When the driver switches the wipers off, this conductor on the underside of the output wheel decides where they stop. It turns with the acetal wheel, once a wipe.

Three fixed contacts press on the wheel's underside with 1.2 N each, in line on one radius, which we call zero degrees at park. From the wheel's axis: earth at 11.5 mm, the park line at 16.5 and battery at 21.5. Their buttons are 2.5 mm across and wear from a point to full width.

The park line must always touch. Battery must leave for 30 degrees or more round park, and earth must touch there for 15 or more. The two must never touch together, with 2.6 degrees of play. About 5 A flows.

The wheel offers three 3 mm pegs on a 28 mm radius, at 60, 180 and 300 degrees, and a web 2.8 mm thick to sink into, from 7 to 37 mm radius. Greased. 500,000 a year.

One stamping in 0.5 mm brass C260 gives all three tracks: it conducts well, and the die sets the switching angles. It is tumbled to take the burrs off the contacts' path.

The ring runs from 14 to 24 mm radius, so the park and battery contacts ride on it and the earth contact passes inside. A 42 degree notch in the outer track cuts the battery. A 16 degree tongue, reaching in to about 9.5 mm, meets the earth contact.

Worn buttons decide these angles. At full width, battery leaves 21 - 3.3 = 17.7 degrees from park, and earth touches within 8 + 6.2 = 14.2. That leaves 3.5 degrees, more than the play. Battery is still off for 35 degrees in all.

Three lugs carry 3.25 mm holes for the pegs on the 28 mm radius. The pegs' heads thus stay outside the battery contact's path, which ends at 22.8 mm.

The model, in OpenSCAD:

```openscad
// Park plate.

$fn = 96;

PARK_T = 0.5;
NOTCH = 42;
TONGUE = 16;
PEG_R = 28;
PEG_ANGLES = [60, 180, 300];
PEG_HOLE = 3.25;
BLADE_PITCH = 5;
EARTH = 1.5 + 2 * BLADE_PITCH;
PARK = 1.5 + 3 * BLADE_PITCH;
PLUS = 1.5 + 4 * BLADE_PITCH;

function polar(r, angle) = [r * cos(angle), r * sin(angle)];

module sector(r0, r1, angle) {
    polygon([
        polar(r0, -angle / 2),
        polar(r1, -angle / 2),
        polar(r1, angle / 2),
        polar(r0, angle / 2)
    ]);
}

module slot(length, width) {
    hull()
        for (side = [-1, 1])
            translate([side * (length - width) / 2, 0])
                circle(d = width);
}

// Outer track: battery plus, with the notch. Middle track: the park line. Tongue: earth.
module park_ring() {
    inner = EARTH + BLADE_PITCH / 2;
    middle = PARK + BLADE_PITCH / 2;
    outer = PLUS + BLADE_PITCH / 2;

    difference() {
        union() {
            circle(r = outer, $fn = 192);
            for (a = PEG_ANGLES)
                rotate(a)
                    translate([PEG_R - 2, 0])
                        slot(11, 7);
        }
        circle(r = inner, $fn = 192);
        sector(middle + 0.6, outer + 3, NOTCH);
    }
    sector(EARTH - 2, inner + 1, TONGUE);
}

linear_extrude(PARK_T)
    difference() {
        park_ring();
        for (a = PEG_ANGLES)
            translate(polar(PEG_R, a))
                circle(d = PEG_HOLE);
    }
```
